The power button in the roof of a hand-sized drone passes a finger's push down to a switch on the circuit board. Heights are from the top of the released switch, z 0, on the button's axis, in mm.
- Switch: 3.5 across, 0.25 travel, 1.6 N; its own dome lifts the button again.
- Roof cover: hole 12.3 across, underside z 6.35, outer face about z 8.8, falling by about 1.2° toward the tail.
- Well below the cover: 14.6 across, floor z 4.6, with a slot 3.7 × 1.6 through the floor, its length from nose to tail.
- The button must not fall out, turn or rattle far. The board under the switch bends a little; a hard press must then end on the well.
- It should be found by touch.
- Dry indoor use; 60,000 a year.

I need a cap, something to keep it in and a reach of about 5 mm to the switch, all in one ABS moulding. The cap is 12 mm across, with 0.15 mm of gap round it, and hollow, with 1 mm side walls and a 1.3 mm top, so that it does not sink as a solid plug would. The stem is 1.4 mm thick where it meets the top, though, and a shallow sink can show there, inside the ring; a fine spark texture on the top will hide it. It stands slightly proud of the cover.

A flange 14.2 mm across and 0.9 mm thick runs under the cover. At rest it has 0.3 mm above it. Below it are 0.55 mm, so the switch closes after 0.25 mm, and under a hard press the board bends by 0.3 mm before the flange lands in the well.

The stem is flat, 3.4 x 1.3 mm, and the slot in the well keeps it from turning. That matters because the top slopes by 0.7° toward the tail, roughly with the roof (the 0.5° between them makes the cap 0.1 mm prouder at its tail side than at its nose side), and carries a ring and bar sunk 0.2 mm for the fingertip. A flat on the flange holds the gate mark clear of the well.

The part in CadQuery (millimetres):

```python
"""Power button. Its origin is the underside of the flange."""

import math
import cadquery as cq

RIB = 1.0
DRAFT = 0.5
GATE_ROOM = 0.7  # kept free round the stub of a gate, which stands 0.5 proud at most
PLAY = 0.2
BUTTON_D = 12
BUTTON_TOP = 31.7
BUTTON_SLOPE = 0.7
FLANGE_D, FLANGE_Z, FLANGE_THICK, STEM_LONG, STEM_WIDE = 14.2, 27.75, 0.9, 3.4, 1.3
FLANGE_FLAT = FLANGE_D / 2 + PLAY - GATE_ROOM  # a flat on the flange takes the gate, clear of the well
SWITCH_HIGH = 4.3
BOARD_Z = 17.5
BOARD_THICK = 0.8
BOARD_TOP = BOARD_Z + BOARD_THICK


def post(high, d, draft=DRAFT):
    """A round post, d across at its foot, that grows upward by the draft (or shrinks, if that is negative)."""
    return cq.Workplane(obj=cq.Solid.makeCone(d / 2, d / 2 + high * math.tan(math.radians(draft)), high))


def stem(z0, z1):
    """The button's flat stem, which keeps it from turning."""
    high = z1 - z0
    grow = high * math.tan(math.radians(DRAFT))
    return cq.Workplane("XZ", origin=(0, 0, z0)).wedge(
        STEM_LONG, high, STEM_WIDE, -grow, -grow, STEM_LONG + grow, STEM_WIDE + grow, centered=(True, False, True)
    )


top, foot = BUTTON_TOP - FLANGE_Z, BOARD_TOP + SWITCH_HIGH - FLANGE_Z
face = cq.Plane.XY((0, 0, top)).rotated((0, BUTTON_SLOPE, 0))

# a ring and bar that the fingertip feels
mark = (
    cq.Sketch()
    .circle(2.2)
    .circle(1.7, mode="s")
    .push([(-2, 0)])
    .rect(2, 1.7, mode="s")
    .reset()
    .push([(-1.4, 0)])
    .rect(2.6, 0.5)
    .reset()
)

button = (
    cq.Workplane("XY")
    .circle(FLANGE_D / 2)
    .extrude(FLANGE_THICK)
    .cut(cq.Workplane("YZ", origin=(FLANGE_FLAT, 0, 0)).rect(2 * FLANGE_D, 2 * FLANGE_D).extrude(FLANGE_D))
    .union(post(top + 1, BUTTON_D, -DRAFT))
    .cut(cq.Workplane(face).rect(2 * BUTTON_D, 2 * BUTTON_D).extrude(BUTTON_D))
    .faces(">Z")
    .edges()
    .fillet(0.3)
    .cut(post(top - 1.3, BUTTON_D - 2 * RIB, -1))
    .union(stem(foot, top - 1))
    .cut(cq.Workplane(face).placeSketch(mark).extrude(-0.2))
)

result = button
```
